A small tracked robot rests on wheels that run inside its rubber belts. Design the wheel used in the rocking bogies. Datum: the wheel's mid-plane.

- The belt is 100 mm wide and its inner face lies 70 mm from the wheel's axis.
- Two rows of lugs guide it: 14 mm high, from 21 to 37 mm on each side of the mid-plane.
- The wheel turns on two sealed 6204 bearings (20 × 47 × 14) on a fixed 20 mm axle. Their outer faces are flush at ±45 mm, and a 27 mm sleeve keeps the inner rings apart.
- Side plates stand at ±46 mm.
- Worst load: 2.9 kN, one track's share of robot and payload, doubled for shock.
- Mud, water and grit; no upkeep beyond washing.
- 80 a year.

Grit and water rule out anything that relies on paint, so the wheel is acetal, turned from bar. It can't rust, and 80 a year don't pay for a mould.

The rim is 140 mm across and 90 mm wide. Two grooves take the lugs. Each is 19 mm wide, 1.5 mm clear on both sides, and 16 mm deep, so the lug tips stay 2 mm off the bottom and the belt rests on the rim.

Acetal creeps, and a bearing pressed straight into it would work loose. The seats are therefore bored to 48.92 mm, for a corrugated steel ring round each 47 mm bearing that keeps its spring. A 40 mm bore between the seats leaves a shoulder for each and clears the 27 mm sleeve. Both faces are flat. A ring-shaped recess in each, 3 mm deep and from 84 to 108 mm across, would save some 30 g a wheel, but 108 mm is the diameter of the grooves' bottom, and each groove's outer wall would be only 3.5 mm thick at its root. When the robot skids round a turn, the lugs can push sideways with about half the wheel's load, 1.45 kN, and one outer wall takes half of that. This 0.73 kN, 9 mm above the root and spread over some 32 mm of it, would give about 100 MPa in bending, where acetal yields at about 65 MPa. With flat faces the root is 6.5 mm thick and sees about 29 MPa.

The model, in FreeCAD:

```python
"""Bogie wheel."""

import FreeCAD as App
import Part
from FreeCAD import Vector

SOFT_NEST = 49 - 0.08
LEAD_IN = 0.5
BOGIE_R = 70
LUG_IN, LUG_OUT, LUG_H = 21, 37, 14
WHEEL_HALF = 45


def lathe(points):
    """Revolves a profile of (radius, z)."""
    corners = [Vector(r, 0, z) for r, z in points]
    face = Part.Face(Part.makePolygon(corners + corners[:1]))
    return face.revolve(Vector(0, 0, 0), Vector(0, 0, 1), 360)


def stepped(z, steps, edge=LEAD_IN, bore=False):
    """A shaft or a bore from z upward in steps of (diameter, end), with a lead-in at both ends."""
    points = []
    for d, end in steps:
        points += [(d / 2, z), (d / 2, end)]
        z = end
    lead = edge if bore else -edge
    (r0, z0), (r1, z1) = points[0], points[-1]
    return lathe([(0, z0), (r0 + lead, z0), (r0, z0 + edge), *points[1:-1], (r1, z1 - edge), (r1 + lead, z1), (0, z1)])


def groove(d0, d1, z0, z1):
    return lathe([(d0 / 2, z0), (d1 / 2, z0), (d1 / 2, z1), (d0 / 2, z1)])


def track_wheel(r):
    """A wheel with two grooves for the track's lugs and two 6204 seats; flat faces keep the grooves' outer walls thick."""
    wheel = stepped(-WHEEL_HALF, [(2 * r, WHEEL_HALF)], edge=1.5)
    wheel = wheel.cut(stepped(-WHEEL_HALF, [(SOFT_NEST, 14 - WHEEL_HALF), (40, WHEEL_HALF - 14), (SOFT_NEST, WHEEL_HALF)], bore=True))
    for s in (1, -1):
        wheel = wheel.cut(groove(2 * (r - LUG_H - 2), 2 * r + 2, s * (LUG_IN - 1.5), s * (LUG_OUT + 1.5)))
    return wheel


result = track_wheel(BOGIE_R)
Part.show(result)
```
